We need the threaded part that carries a steadying jack on a walk-behind slab handler. The operator winds an M24 coarse screw down through it by hand crank until the foot takes the floor.

Datum: the screw's vertical axis at mid-height of the frame. Two upright steel faces of the frame meet at a right angle beside it, one 25 mm ahead of the axis and one 25 mm outboard. Both run from 60 mm below the datum to 60 mm above. The one ahead is two 60 mm square tubes, one on the other; their rounded corners, of 8 mm radius, leave a groove across it from 8 mm below the datum to 8 mm above. The jack's foot rises to 46 mm below the datum, so stay above that.

The worst load is 6 kN upward along the screw, with some side push when the machine is nudged. Expect grit and wet floors. The part becomes a permanent piece of the frame, and the screw must still run freely afterwards. Two per machine, 120 a year.

The screw needs a long, straight thread fixed in the corner between two faces. A plain round nut does it. At 50 mm diameter it touches both faces, 25 mm from the axis, and leaves open wedges beside each line of contact for the weld. Ahead, the groove between the tubes interrupts that line, so the weld there is two runs of 17 mm, one above the groove and one below.

S355 bar welds to the frame without preheating. The nut is turned, welded in and only then tapped, so that weld shrinkage can't tighten the thread.

It is 50 mm long, about twice the screw's diameter, to guide the screw against side push. It ends 25 mm below mid-height, 21 mm clear of the raised foot. About 16 turns of thread share 6 kN: 6000 / (16 x 112 mm²) = 3.3 MPa on the flanks, low enough for a greased thread turned by hand. Chamfers of 1 mm at both ends lead the screw in.

The part in CadQuery (millimetres):

```python
"""Jack nut."""

import cadquery as cq

JACK_D = 24
JACK_NUT_D = 50
JACK_NUT_L = 50


def sleeve(d, bore, z0, z1, edge=0.5, lead=0.5):
    """A turned ring or bar with chamfered ends."""
    r, b = d / 2, bore / 2
    inside = [(b + lead, z1), (b, z1 - lead), (b, z0 + lead), (b + lead, z0)] if bore and lead else [(b, z1), (b, z0)]
    return (
        cq.Workplane("XZ")
        .polyline([(r - edge, z0), (r, z0 + edge), (r, z1 - edge), (r - edge, z1), *inside])
        .close()
        .revolve(360, (0, 0, 0), (0, 1, 0))
    )


d = JACK_NUT_D
bore = JACK_D
length = JACK_NUT_L

result = sleeve(d, bore, -length / 2, length / 2, 1, 1)
```
